A safety scanner sits in a recess at the rounded corner of a mobile robot. Its carrier must let it be drawn outward for service and turned slightly to true the scan. Datum: the scanner's axis, x outward, y along the corner.

- Scanner: 0.7 kg, base 71 × 87 mm, four M5 threads, 10 mm deep, at (±20, ±25) in its underside. The underside is 307 mm above the floor.
- Supports: three standoffs with M4 threads at (-26, 56), (12, 56) and (-6, 86), tops 303 mm above the floor. Their screws go in from above.
- A cover lies at 301 mm, directly underneath.
- Room: outside a wall of radius 140 about (-182, 0), and inside a radius of 175 about (-118, 0).
- Shocks of 5 g from floor joints.
- Yearly quantity: 600.

Only 4 mm lies between the standoffs and the scanner, so the carrier is a flat 4 mm plate. Below it there are 2 mm to the cover, so the M5 screws are countersunk flush in its underside.

The plate is 72 × 88 mm under the scanner, and a foot runs out on one side to the three standoffs. Its outline narrows with the curve of the corner and stays 6 mm off the inner wall.

The standoff holes are 4.8 mm for M4 screws. That play lets the scan be turned by about 1° each way before the screws are tightened.

At 5 g the scanner pulls with 34 N, 56 mm from the first pair of screws. That is 1.9 N m, and about 13 MPa in the section through their holes. S235, laser cut and powder coated, is stiff enough: under its own weight the scanner tilts by about 0.01°.

The model, in build123d:

```python
"""Lidar bracket. It lies over the shelf on three standoffs, and slides out with the lidar; its wide holes let the scan be turned true."""

from build123d import *

LIDAR_L = 72
LIDAR_W = 88
LIDAR_PITCH = (40, 50)
LIDAR_BRACKET_T = 4
LIDAR_FOOT_HOLES = [(-26, 56), (12, 56), (-6, 86)]
LIDAR_FOOT = [(-36, 44), (36, 44), (20, 76), (-2, 102), (-36, 68)]
CLEAR = {3: 3.4, 4: 4.5, 5: 5.5, 6: 6.6, 8: 9, 10: 11}  # ISO 273 clearance holes
BOTH = (-1, 1)


def corners(x, y):
    return [(a * x, b * y) for a in BOTH for b in BOTH]


def holes(points, diameter):
    with Locations(*points):
        Hole(diameter / 2)


LIDAR_SCREWS = corners(LIDAR_PITCH[0] / 2, LIDAR_PITCH[1] / 2)

with BuildPart() as bracket:
    with BuildSketch() as outline:
        Rectangle(LIDAR_L, LIDAR_W)
        Polygon(*LIDAR_FOOT, align=None)
        fillet(outline.vertices(), 5)
    extrude(amount=LIDAR_BRACKET_T)
    holes(LIDAR_FOOT_HOLES, 4.8)
    with Locations(*[Plane((x, y, 0), z_dir=(0, 0, -1)) for x, y in LIDAR_SCREWS]):
        CounterSinkHole(CLEAR[5] / 2, 1.12 * 5, counter_sink_angle=90)

result = bracket.part
```
